Close the open side of a moving carriage box with a plate that comes off to let the ram in. Datum: bottom centre. Two aluminium cheeks, 20 mm thick and 360 mm high, present their edges, with inner faces 105 mm each side.

Through or on your plate go:
- four M10 screws that press guide blocks home, at ±93 mm, 30 and 320 mm up;
- two M12 × 1 switches at ±42 mm, 180 mm up;
- four 4 mm oil lines at ±96 mm, 100 and 250 mm up;
- an oil distributor, two M6 on the centreline, 278 and 302 mm up;
- a chain post, two M6 at ±15 mm, 31 mm up;
- a 12 mm service pin at +40 mm, 110 mm up, which holds 2.05 kN downward, 18 mm in from your plate's inner face.

The carriage accelerates all day, so mass counts. 20 a year.

Low mass and many threads point to 6061 plate, 12 mm thick, laser-cut and then drilled and tapped. It weighs about 3 kg; steel of the same size would weigh almost 9.

The outline is 258 × 360 mm, 4 mm past each cheek's outer face. Eight M8 screws, four into each cheek's edge at ±115 mm, tie the two cheeks over their full height and let the plate come off.

Twelve millimetres gives the M10 pressing screws eight turns, and leaves the outside free for lock nuts. They push only 22 mm from the line of M8 screws, so they hardly bend the plate. The fine switch threads get twelve turns, enough to set the sensing gap by turning the barrel.

The service pin has a close hole of 12.1 mm. Its load gives a mean bearing pressure of 2,050/(12 × 12) = 14.2 MPa. Because it acts 24 mm from the plate's middle, it also tilts the pin, and the hole's edges see 14.2 × (1 + 6 × 24/12) = 185 MPa, still below this alloy's yield of 276 MPa. The oil lines pass through 9 mm holes.

The model, in FreeCAD:

```python
"""Tie plate, lying on its inner face. From the bottom centre, x runs across, y up the plate and z outward."""

import FreeCAD as App
import Part
from FreeCAD import Vector

BOTH = (-1, 1)


def row(pitch, count):
    return [(i - (count - 1) / 2) * pitch for i in range(count)]


CLEARANCE = {4: 4.5, 5: 5.5, 6: 6.6, 8: 9, 10: 11, 12: 13.5, 16: 18}
Z_GUIDE_HEIGHT, Z_GUIDE_TOP = 17.5, 30  # profile rail 20

PLATE_T = 20
SEAT = 12
METER_PITCH = 24
OIL_HOLE = 9
RAM = 120
Z_SEAT_L = 350
Z_SEAT_T = 6
Z_GROOVE_DEPTH = 3
Z_CLAMP_Y = 93
CHEEK_IN = RAM / 2 + SEAT + Z_GUIDE_TOP + Z_SEAT_T - Z_GROOVE_DEPTH
CHEEK_MID, CHEEK_OUT = CHEEK_IN + PLATE_T / 2, CHEEK_IN + PLATE_T
CHEEK_H = 360
TIE_SCREWS = (40, 140, 240, 340)
TIE_T = 12
Z_METER_H = 290
Z_OIL_H = (100, 250)
Z_OIL_Y = RAM / 2 + SEAT + (Z_GUIDE_HEIGHT + Z_GUIDE_TOP) / 2
Z_BLOCKS = [Z_SEAT_L / 2 + h for h in row(290, 2)]
Z_SWITCHES = row(84, 2)
Z_SWITCH_H = 180
POST_AT = 54
POST_SCREWS = [(y, -23) for y in row(30, 2)]
LOCK_HOLE = 12.1
LOCK_AT = (40, 110)
# kind, size, points; all go through the plate
TIE_HOLES = [("clear", 8, [(s * CHEEK_MID, h) for s in BOTH for h in TIE_SCREWS]),
             ("fine", 12, [(y, Z_SWITCH_H) for y in Z_SWITCHES]),
             ("tap", 6, [(y, POST_AT + z) for y, z in POST_SCREWS] + [(0, Z_METER_H + h) for h in row(METER_PITCH, 2)]),
             ("tap", 10, [(s * Z_CLAMP_Y, h) for s in BOTH for h in Z_BLOCKS]),
             ("plain", OIL_HOLE, [(s * Z_OIL_Y, h) for s in BOTH for h in Z_OIL_H]),
             ("plain", LOCK_HOLE, [LOCK_AT])]


def cut_holes(shape, table, thick):
    drills = []
    for kind, size, points in table:
        diameter = CLEARANCE[size] if kind == "clear" else size
        for x, y in points:
            drills.append(Part.makeCylinder(diameter / 2, thick + 2, Vector(x, y, -1)))
    return shape.cut(drills)


length = 2 * CHEEK_OUT + 8
width = CHEEK_H
thick = TIE_T
radius = 5
holes = TIE_HOLES

plate = Part.makeBox(length, width, thick, Vector(-length / 2, 0, 0))
corners = [e for e in plate.Edges if e.BoundBox.ZLength > thick / 2]
plate = plate.makeFillet(radius, corners)

result = cut_holes(plate, holes, thick)
Part.show(result)
```
